Each outdoor camera housing on our robot needs a rear closure that electricians can take off to reach the camera's plug.

The housing is an aluminium profile, 100 mm square outside with its corners cut by 6 mm. Its end face has four M3 threads, 8 mm deep, on an 83 mm square about the middle. A rubber gasket of the same outline lies on that face. It is about 6 mm wide along the sides, 1 mm thick, and has to be squeezed to 0.8 mm all round. A sun shield stands 5 mm outside the top and one side, so nothing may stick out that far.

The load is only the gasket's pressure. The housing has to keep out rain and dust to IP54, in sun and frost. No opening is needed here, as the leads enter elsewhere. There are two per robot, 200 a year.

A gasket squeezed by only 0.2 mm leaks wherever its cover bows, and here the screws are 83 mm apart. Stiffness therefore sets the thickness. I take 8 mm of 6061; half of that would bow eight times as much.

The outline repeats the profile, 100 mm square with 6 mm corners, so the joint is flush and clear of the shield. The outer edge has a 1 mm chamfer for hands and for the powder coat.

Four 3.4 mm holes have 6 mm counterbores, 3.3 mm deep. They sink the M3 cap heads, which are 3 mm high, and leave 4.7 mm of metal beneath them. A 12 mm screw then reaches 6.5 mm into the housing. It is milled from plate in two set-ups, the outside first.

The part in CadQuery (millimetres):

```python
"""Back plate."""

import cadquery as cq

CAMERA_SIZE = 100
CAMERA_CORNER = 6
END_T = 8
END_PITCH = 83
CLEAR = {2: 2.4, 3: 3.4, 4: 4.5, 5: 5.5, 6: 6.6, 8: 9}

plate = (
    cq.Workplane("XY")
    .box(CAMERA_SIZE, CAMERA_SIZE, END_T, centered=(True, True, False))
    .edges("|Z")
    .chamfer(CAMERA_CORNER)
    .faces(">Z")
    .edges()
    .chamfer(1)
    .faces(">Z")
    .workplane(origin=(0, 0, END_T))
    .rarray(END_PITCH, END_PITCH, 2, 2)
    .cboreHole(CLEAR[3], 6, 3.3)
)

result = plate
```
